- Job: sits under the screw heads that clamp a strain wave gear's thin steel cup to the output hub of a robot joint.
- The cup's boss is 40 mm across and 5.3 mm thick. The hub's spigot, 20 mm in diameter, passes through its middle.
- Eight M4 cap screws on a 30 mm circle, heads 7 mm across, about 4.4 kN each.
- Four 4 mm dowels at 16 mm radius, midway between screws, end 0.8 mm below the boss's face. They carry the joint's 126 N m peak and must not work their way out.
- There are 11.3 mm between the boss and the turning wave generator, and the 4 mm high heads share that room.
- Runs in grease. 25 a year.

The screws have to clamp the boss without marking it, and the dowels must stay in. A bare 7 mm head round a 4.5 mm hole presses with 4,400 / 22.6 = 195 MPa. A 1.5 mm ring spreads that to a patch about 10 mm across, or 4,400 / 62.6 = 70 MPa.

The ring is 40 mm outside, as wide as the boss, so each patch is backed out to the rim. Its 20.3 mm bore clears the spigot. It has eight 4.5 mm screw holes and none for the dowels: the plain metal between the screws closes the dowel holes.

With the heads on top it takes 5.5 mm of the 11.3 available. The outline is flat with round holes, so it is laser-cut from stainless 304 sheet and tumbled to take off the burr, which would otherwise lift it from the boss.

The model, in FreeCAD:

```python
"""Medium cup washer."""

import math
import FreeCAD as App
import Part
from FreeCAD import Vector

screw = 4
washer = 1.5
cup = (37, 63.5, 40, 20, 30, 8)

CLEAR = {2: 2.4, 2.2: 2.6, 2.5: 2.9, 2.9: 3.4, 3: 3.4, 4: 4.5, 5: 5.5, 6: 6.6, 8: 8.4}


def flex_ring(d, thickness):
    ring = Part.makeCylinder(d / 2, thickness)
    cuts = [Part.makeCylinder(cup[3] / 2 + 0.15, thickness + 2, Vector(0, 0, -1))]
    for i in range(cup[5]):
        a = 2 * math.pi * i / cup[5]
        p = Vector(cup[4] / 2 * math.cos(a), cup[4] / 2 * math.sin(a), -1)
        cuts.append(Part.makeCylinder(CLEAR[screw] / 2, thickness + 2, p))
    return ring.cut(cuts)


result = flex_ring(cup[2], washer)
Part.show(result)
```
